This is the thumb piece of a release lever on a laboratory heating block, pressed down about 13 mm with 17 N in normal use and up to 100 N by a careless user. It sits on two upright steel tangs, each 2 mm thick, 4 mm wide and 4.8 mm high above its shoulder, 12.6 mm apart between centres, and moves in a housing recess 36 mm wide whose rear face is 4.7 mm behind the tangs' centre line. It is wiped with soap or 70% ethanol, has to stay on without tools or loose pieces, and 3,000 a year are wanted.

A thumb needs a broad, rounded surface, and the recess allows a width of 33 mm with 1.5 mm free at each end. The section swells from 7.6 x 4.2 mm at the ends to 8 x 6 mm in the middle, where the thumb presses, and the ends are rounded by 1.6 mm.

Glass-filled PA6 is tough enough to grip the steel by a press fit. Two blind sockets, 2 x 3.92 mm, take the 4 mm tangs with 0.08 mm of interference. They end about 1.5 mm below the upper surface, so the thumb's force goes straight onto the tangs' ends.

Injection moulding, parted round the middle, suits the shape. Three cored slots from below, 3 mm wide, keep the walls even and prevent sink marks on top.

The model, in CadQuery:

```python
"""Paddle."""

import cadquery as cq

SLOT_X = 6.3
PADDLE_X = 16.5
PADDLE_D = 8
PADDLE_H = 6
PADDLE_END_D, PADDLE_END_H, PADDLE_EDGE = 7.6, 4.2, 1.6
ARM_T = 2
TANG_W, TANG_TOP, TANG_FIT = 4, 1.3, 0.08


def level(z):
    return cq.Workplane("XY", origin=(0, 0, z))


def paddle_outside():
    """The paddle swells toward its middle."""
    return (
        cq.Workplane("YZ", origin=(-PADDLE_X, 0, 0))
        .slot2D(PADDLE_END_D, PADDLE_END_H)
        .workplane(offset=PADDLE_X)
        .slot2D(PADDLE_D, PADDLE_H)
        .workplane(offset=PADDLE_X)
        .slot2D(PADDLE_END_D, PADDLE_END_H)
        .loft()
        .faces("<X or >X")
        .edges()
        .fillet(PADDLE_EDGE)
    )


# Sockets for the steel tangs, and coring between and outside them
sockets = (
    level(TANG_TOP)
    .pushPoints([(x, 0) for x in (-SLOT_X, SLOT_X)])
    .rect(ARM_T, TANG_W - TANG_FIT)
    .extrude(-PADDLE_H)
)
coring = (
    level(0.5)
    .slot2D(7, 3)
    .pushPoints([(-11.8, 0), (11.8, 0)])
    .slot2D(5, 3)
    .extrude(-PADDLE_H, taper=-2)
)

result = paddle_outside().cut(sockets).cut(coring)
```
